- Frame of a motorised slide in a weld shop; 400 a year. Datum: x across, y along travel from mid-length, z up from the underside.
- Two rails, 12 wide, 120 long: centres x ±29.5, feet at z 27, five M3 at 25 pitch.
- End plates at y ±65: M5 at x ±39.5, z 6.5 and 23.5; 3 mm dowels at z 6.5, x ±31.5 (drive end) and ±29.5.
- Moving nut boss: x ±14, from z 9, lower corners cut 3. Blocks reach x ±43; carriage underside z 40.
- Mounting: four M6 cap screws with 1.6 washers, x ±17.5, y −45.5 and 49.5; up to 56 N m of tilt.
- It must rest on two lands below and be squared between them: 85.4 apart, centred on y 2, reaching x ±30.
- Right side: switches at x 17.1 to 23.5, M2.3 × 20 screws at y ±23.25 and ±32.75, z 15.5. Box: M3 at y −39.5, z 15. Three 0.9 wires and a 5.5 × 2.8 plug leave at y −56, z 15.

Both rails must lie level and parallel, so I mill the base from 6061 flat bar and cut both seats in one set-up. A 1.5 mm shoulder outside each seat gives the rail an edge to lie against.

The 47 mm channel clears boss and switches. Its floor is 7 mm. Mounting heads sink 4.5 mm; with washers they top out at z 10.1 and pass under the boss's cut corners. The bores end 0.25 mm from the channel wall, so a groove 2 mm deep takes the wires past.

The side walls stop at z 37, 3 mm below the carriage. Switch screws would be too short for the 24 mm flanks, so 7 mm bores from outside, 13.5 deep, bring the nuts to them.

Four reamed holes underneath take 3 mm pins that measure 85.34 over their outsides, 0.06 less than the gap between the lands. A 7 mm hole passes the plug. The 10 µm anodising leaves threads and seats bare.

The model, in CadQuery:

```python
"""Base. Channel with two rail seats, each with a shoulder to lay the rail against."""

import cadquery as cq

TOOL_HOLES = (95, 35)  # M6 in the lands; the base repeats the pattern turned by 90 degrees
BASE_W, BASE_L, BASE_H = 95, 130, 37
WALL_T, FLOOR_Z, SEAT_Z, SHELF_Z = 3.5, 7, 27, 28.5
FOOT_Y = 2  # centre of the four mounting holes
FOOT_BORE, FOOT_BORE_DEPTH = 11.5, 4.5  # the carriage clears an ISO 4762 M6 head on an ISO 7092 washer
END_SCREW_X, END_SCREW_Z, END_THREAD = 39.5, (6.5, 23.5), 12
DOWEL_X = {1: 31.5, -1: 29.5}  # drive end and free end: a plate fits its own end only
DOWEL_D = 3
DOWEL_DEPTH = (6.5, 5)
DOWEL_PRESS = 2.98
SQUARE_X = 27  # four dowels under the upper base fit between the lower carriage's lands and hold the axes square
WIRE_HOLE_D = 7  # the way to the box, which the limit plug passes
DUCT_Y, DUCT_Z, DUCT_H, DUCT_DEPTH, DUCT_R = -40, 10, 4, 2, 8  # a groove in the wall takes the wires past the mounting screw
SWITCH_BORE, SWITCH_BORE_DEPTH = 7, 13.5  # in the outer wall, for the switch nuts and their driver
GAUGE = 59
RAIL_W = 12
RAIL_PITCH = 25
RAIL_HOLES = 5
RAIL_THREAD = 5.5
CARRIAGE_W = 105
LAND_W = 9.8
SWITCH_Y, SWITCH_Z = (-28, 28), 15.5
SWITCH_HOLES = 9.5
SWITCH_SCREW_D = 2.3
BOX_Y = -56
BOX_Z = 15
BOX_SCREW_PITCH = 33
BOX_THREAD = 7.5
PITCH = {2.3: 0.4, 2.5: 0.45, 3: 0.5, 4: 0.7, 5: 0.8, 6: 1}
CORE = {2.5: 2.05, 3: 2.5, 4: 3.3, 5: 4.2, 6: 5}
CLEAR = {2.3: 2.4, 2.5: 2.9, 3: 3.4, 4: 4.5, 5: 5.5, 6: 6.6}
REAM_DRILL = {3: 2.8}
RUN_OUT, REAM_ROOM, POINT = 3, 1, 0.3  # pitches drilled past a thread, mm past a reamer; a drill's point, in diameters
EDGE = 0.3
SLIP = 0.03
CHANNEL_X, SHOULDER_X = (GAUGE - RAIL_W) / 2, (GAUGE + RAIL_W) / 2


def four(across, along, u=0, v=0):
    """The corners of a rectangular hole pattern about (u, v)."""
    return [(u + i * across / 2, v + j * along / 2) for i, j in ((-1, -1), (1, -1), (1, 1), (-1, 1))]


RAIL_YS = [(k - (RAIL_HOLES - 1) / 2) * RAIL_PITCH for k in range(RAIL_HOLES)]
RAIL_POINTS = [(side * GAUGE / 2, y) for side in (-1, 1) for y in RAIL_YS]
FOOT_POINTS = four(*TOOL_HOLES[::-1], v=FOOT_Y)
SQUARE_POINTS = four(2 * SQUARE_X, CARRIAGE_W - 2 * LAND_W - DOWEL_D - 2 * SLIP, v=FOOT_Y)
END_POINTS = [(side * END_SCREW_X, z) for side in (-1, 1) for z in END_SCREW_Z]
DOWEL_POINTS = {way: [(side * x, END_SCREW_Z[0]) for side in (-1, 1)] for way, x in DOWEL_X.items()}
SWITCH_SCREW_YS = [y + side * SWITCH_HOLES / 2 for y in SWITCH_Y for side in (-1, 1)]
BOX_SCREW_YS = (BOX_Y - BOX_SCREW_PITCH / 2, BOX_Y + BOX_SCREW_PITCH / 2)
TO_DRIVE = (0, 1, 0)
TO_FREE = (0, -1, 0)
TO_RIGHT = (1, 0, 0)
UP = (0, 0, 1)
DOWN = (0, 0, -1)
ENDS = {1: TO_DRIVE, -1: TO_FREE}


def across(points, y):
    """Places at the (x, z) points of a cross-section at y."""
    return [(x, y, z) for x, z in points]


def stepped_hole(*corners):
    """A hole down from its place, through (diameter, depth) corners."""
    outline = [(0, 0), *((d / 2, -depth) for d, depth in corners)]
    if corners[-1][0]:
        outline.append((0, -corners[-1][1]))
    return cq.Workplane("XZ").polyline(outline).close().revolve(360, (0, 0), (0, 1)).val()


def tapped_hole(d, depth):
    """A metric tapped hole with a chamfered mouth; the core is drilled deeper."""
    drilled = depth + RUN_OUT * PITCH[d]
    return stepped_hole((d + 2 * EDGE, 0), (d, EDGE), (d, depth),
                        (CORE[d], depth), (CORE[d], drilled), (0, drilled + POINT * CORE[d]))


def dowel_hole(d, depth):
    """A reamed hole with a chamfered mouth, drilled deeper."""
    drill, drilled = REAM_DRILL[round(d)], depth + REAM_ROOM
    return stepped_hole((d + 2 * EDGE, 0), (d, EDGE), (d, depth),
                        (drill, depth), (drill, drilled), (0, drilled + POINT * drill))


def counterbored_hole(d, depth, bore, bore_depth):
    return stepped_hole((bore, 0), (bore, bore_depth), (d, bore_depth), (d, depth))


def holes(hole, points, facing):
    """The hole at each point, its mouth facing the given way."""
    places = [cq.Location(cq.Plane(origin=point, normal=facing)) for point in points]
    return cq.Workplane("XY").newObject([hole.moved(place) for place in places])


wall = BASE_W / 2 - WALL_T
half = [(BASE_W / 2, 0), (BASE_W / 2, BASE_H), (wall, BASE_H), (wall, SHELF_Z), (SHOULDER_X, SHELF_Z),
        (SHOULDER_X, SEAT_Z), (CHANNEL_X, SEAT_Z), (CHANNEL_X, FLOOR_Z)]
base = (
    cq.Workplane("XZ")
    .polyline(half + [(-x, z) for x, z in half[::-1]])
    .close()
    .extrude(BASE_L / 2, both=True)
)
base = base.cut(holes(tapped_hole(3, RAIL_THREAD), [(x, y, SEAT_Z) for x, y in RAIL_POINTS], UP))

foot_hole = stepped_hole((FOOT_BORE, 0), (FOOT_BORE, FOOT_BORE_DEPTH), (CLEAR[6] + 2 * EDGE, FOOT_BORE_DEPTH),
                         (CLEAR[6], FOOT_BORE_DEPTH + EDGE), (CLEAR[6], FLOOR_Z))
base = base.cut(holes(foot_hole, [(x, y, FLOOR_Z) for x, y in FOOT_POINTS], UP))
base = base.cut(holes(dowel_hole(DOWEL_PRESS, DOWEL_DEPTH[0]), [(x, y, 0) for x, y in SQUARE_POINTS], DOWN))

duct = (
    cq.Workplane("XY", origin=(CHANNEL_X + DUCT_DEPTH - DUCT_R, (DUCT_Y + BOX_Y) / 2, DUCT_Z))
    .slot2D(DUCT_Y - BOX_Y + 2 * DUCT_R, 2 * DUCT_R, 90)
    .extrude(DUCT_H)
)
base = base.cut(duct)

for way, facing in ENDS.items():
    base = base.cut(holes(tapped_hole(5, END_THREAD), across(END_POINTS, way * BASE_L / 2), facing))
    base = base.cut(holes(dowel_hole(DOWEL_PRESS, DOWEL_DEPTH[0]),
                          across(DOWEL_POINTS[way], way * BASE_L / 2), facing))

wire_hole = stepped_hole((WIRE_HOLE_D + 2 * EDGE, 0), (WIRE_HOLE_D, EDGE), (WIRE_HOLE_D, BASE_W / 2 - CHANNEL_X))
base = base.cut(holes(wire_hole, [(BASE_W / 2, BOX_Y, BOX_Z)], TO_RIGHT))
base = base.cut(holes(tapped_hole(3, BOX_THREAD), [(BASE_W / 2, BOX_SCREW_YS[1], BOX_Z)], TO_RIGHT))

switch_hole = counterbored_hole(CLEAR[SWITCH_SCREW_D], BASE_W / 2 - CHANNEL_X, SWITCH_BORE, SWITCH_BORE_DEPTH)
base = base.cut(holes(switch_hole, [(BASE_W / 2, y, SWITCH_Z) for y in SWITCH_SCREW_YS], TO_RIGHT))

result = base
```
